A lifting mast has a cross shaft that drives its chain. Each end of the shaft runs in a bearing, carried by this part in the mast's side wall. Two per machine make eight a year, and one design should serve both sides.

Datum: the wall's inner face, measured outward along the shaft. The wall is 15 mm thick, with a 60 mm bore and four M6 threads from outside, at 27.5 mm each way from the axis. The bearing is a 6005 (25 x 47 x 12). The shaft's shoulder puts its inner side at 1 mm. The mast's width varies slightly, and that must not squeeze the bearings.

On the motor side a 25 x 40 x 7 lip seal sits outside the bearing and keeps damp air out. The 25 mm shaft runs on through it to a coupling that begins at 40 mm. Each bearing carries up to 1.2 kN radially.

Bearing, seal and wall bore must share one axis. The part is therefore turned from aluminium 6061 with the pilot, the bearing seat and the seal seat cut in one chucking.

The pilot is 59.96 mm in diameter and 15 mm long, and fills the wall's 60 mm bore. The bearing sits inside it, so its load passes straight into the wall and the flange only holds the housing in place. On the 47 x 12 mm seat, 1.2 kN is about 2 MPa, low for aluminium.

The seat's floor lies at 13.25 mm, while the bearing ends at 13. That 0.25 mm at each side lets the mast vary in width without loading the bearings endways.

Next comes the 40 mm seal bore, and then a 4 mm lip with a 28 mm hole that backs the seal and clears the shaft. The flange is 96 mm across and 12 mm thick, with four 6.6 mm holes. The whole ends at 27 mm, 13 mm short of the coupling.

The part in build123d (millimetres):

```python
"""Bearing housing."""

from build123d import *

def corners(u, v):
    return [(-u, -v), (u, -v), (u, v), (-u, v)]


CLEAR = {4: 4.5, 5: 5.5, 6: 6.6, 8: 9, 24: 25}  # clearance holes; a tapped hole has its thread's size
Z = Vector(0, 0, 1)
CUT = Mode.SUBTRACT
MAST_HALF = 115
MAST_T = 15
BEARING_W = 12
BEARING_FLOAT = 0.25  # at each housing, so that the mast's width can't preload the bearings
DRIVE_BEARING = 47
HOUSING_PILOT = 60
HOUSING_D = 96
HOUSING_T = 12
HOUSING_SCREWS = corners(27.5, 27.5)
SEAL_D = 40


def boss(d, length, spots, way, mode=Mode.ADD):
    """Cylinders that run from each spot along way."""
    with Locations(*[Plane(spot, z_dir=way) for spot in spots]):
        Cylinder(d / 2, length, align=(Align.CENTER, Align.CENTER, Align.MIN), mode=mode)


def drill(d, depth, spots, way):
    """Holes that enter at each spot and run along way."""
    boss(d, depth, spots, way, CUT)


def turned(profile, plane=Plane.XY, mode=Mode.ADD):
    """A profile of (radius, height) points, revolved about the plane's normal."""
    with BuildSketch(Plane(plane.origin, x_dir=plane.x_dir, z_dir=-plane.y_dir)) as section:
        Polygon(*profile, align=None)
    revolve(section.sketch, Axis(plane.origin, plane.z_dir), mode=mode)


SEAT_X = MAST_HALF + 1  # the drive shaft's shoulders

pilot, top, seat = HOUSING_PILOT / 2 - 0.02, MAST_T + HOUSING_T, DRIVE_BEARING / 2 + 0.005
floor = SEAT_X - MAST_HALF + BEARING_W + BEARING_FLOAT
with BuildPart() as housing:
    turned([(seat + 0.5, 0), (pilot - 0.5, 0), (pilot, 0.5), (pilot, MAST_T), (HOUSING_D / 2, MAST_T), (HOUSING_D / 2, top - 1), (HOUSING_D / 2 - 1, top), (14, top), (14, top - 4),
            (SEAL_D / 2, top - 4), (SEAL_D / 2, floor), (seat, floor), (seat, 0.5)])
    drill(CLEAR[6], HOUSING_T, [(x, y, MAST_T) for x, y in HOUSING_SCREWS], Z)

result = housing.part
```
